Each finger of a skeletal robot hand hangs under an acrylic palm on this part, which also stops the finger when it is straight. From the finger's pivot, the palm's underside is 10.5 mm up. Two M2 screws go up through the palm, 3 mm behind and 6 mm ahead of the pivot and 12.2 mm aside from the finger's face; the next finger begins 17 mm aside from that face. The pivot is a shoulder screw with an M2 thread, and its shoulder ends 0.1 mm beyond the face. A screw head on the same face, 3.8 mm across and 2 mm high, stands 4 mm behind and 11.3 mm below the pivot when the finger is straight, and moves forward as it curls. The drive presses it back with about 5 N. A year's hands need 40, for indoor use.

Pivot and stop both lie beside the finger, while the screws are in the palm above, so the part is an angle: a leg next to the finger and a foot under the palm.

The leg stands 0.1 mm off the finger's face. Its 1.5 mm thickness therefore lies wholly within the height of the screw head, which can meet the sheet's edge. A heel reaches down behind the head, with a straight edge 1.9 mm from the head's centre. That edge is the stop, and it costs nothing beyond the laser's path. The 5 N pushes in the plane of the leg, where the sheet is stiff.

The foot is 23 mm long, holds both screws and ends 1.8 mm short of the next finger.

5052 aluminium is laser-cut and folded once at a 1.5 mm radius. The 2.1 mm pivot hole is then drilled, since it places the finger.

The model, in OpenSCAD:

```openscad
// Knuckle. Under the palm; carries the finger's first pivot, and its heel is the finger's stop.
//
// The origin is on the pivot's axis, in the finger's other face; the face beside the leg,
// from which the brief measures, is at y = 3.

$fn = 96;
eps = 0.01;

WRIST_SHEET = 1.5;  // the knuckle's thickness
SEGMENT = 3;  // the digits; extruded acrylic, good to 0.15
CLEAR_M2 = 2.2;
PALM_Z = 10.5;
BALL_PIN = [-4, -11.3];
PIVOT_HOLE_M2 = 2.1;
PIVOT_PLAY = 0.1;
KNUCKLE_Y = SEGMENT + PIVOT_PLAY;
FOOT_END = 18.2;
FOOT_SCREWS = [[-3, 15.2], [6, 15.2]];
STOP_HEAD = 3.8;

t = WRIST_SHEET;
rear = -9;
front = 14;
fold = PALM_Z - 2 * t;

// The direction of the belt's straight run from wheel a to wheel b.
function way(a, b) =
    atan2(b[1] - a[1], b[0] - a[0])
    + asin((a[2] - b[2]) / norm([b[0] - a[0], b[1] - a[1]]));

function rim(w, a) = [w[0] + w[2] * sin(a), w[1] - w[2] * cos(a)];

function turn(a) = (a % 360 + 360) % 360;

// The outline that runs anticlockwise round circles [x, y, r]: r < 0 is a hollow, r = 0 a corner.
module belt(wheels) {
    count = len(wheels);
    polygon([
        for (k = [0 : count - 1])
            let (
                w = wheels[k],
                come = way(wheels[(k + count - 1) % count], w),
                go = way(w, wheels[(k + 1) % count]),
                sweep = sign(w[2]) * turn((go - come) * sign(w[2])),
                steps = ceil($fn * abs(sweep) / 360)
            )
            for (i = [0 : steps]) rim(w, come + sweep * i / max(steps, 1))
    ]);
}

// A place beside pin, the centre of the screw head on a straight finger:
// out along its radius, and back along the way that it would go on.
function behind(pin, out, back) =
    let (u = pin / norm(pin)) pin + out * u + back * [u[1], -u[0]];

module leg() {
    heel = [
        for (h = [[2, 1.3], [-4.2, -1.5]])
            let (p = behind(BALL_PIN, h[0], STOP_HEAD / 2 + h[1])) [p[0], p[1], h[1]]
    ];
    difference() {
        belt([[rear, fold, 0], heel[0], heel[1], [1, 0, 5], [front, fold, 0]]);
        circle(d = PIVOT_HOLE_M2);
    }
}

// The section of the foot and its bend, of inside radius t, down into the leg.
module folded() {
    bend = [KNUCKLE_Y + 2 * t, fold];
    step = 360 / $fn;
    polygon([
        [FOOT_END, PALM_Z],
        for (a = [90 : step : 180]) bend + 2 * t * [cos(a), sin(a)],
        [KNUCKLE_Y, fold - eps],
        [KNUCKLE_Y + t, fold - eps],
        for (a = [180 : -step : 90]) bend + t * [cos(a), sin(a)],
        [FOOT_END, PALM_Z - t]
    ]);
}

module knuckle() {
    difference() {
        union() {
            translate([0, KNUCKLE_Y + t, 0])
                rotate([90, 0, 0])
                    linear_extrude(t) leg();
            translate([rear, 0, 0])
                rotate([90, 0, 90])
                    linear_extrude(front - rear) folded();
        }
        for (p = FOOT_SCREWS)
            translate([p[0], p[1], PALM_Z - t - eps])
                cylinder(d = CLEAR_M2, h = t + 2 * eps);
    }
}

knuckle();
```
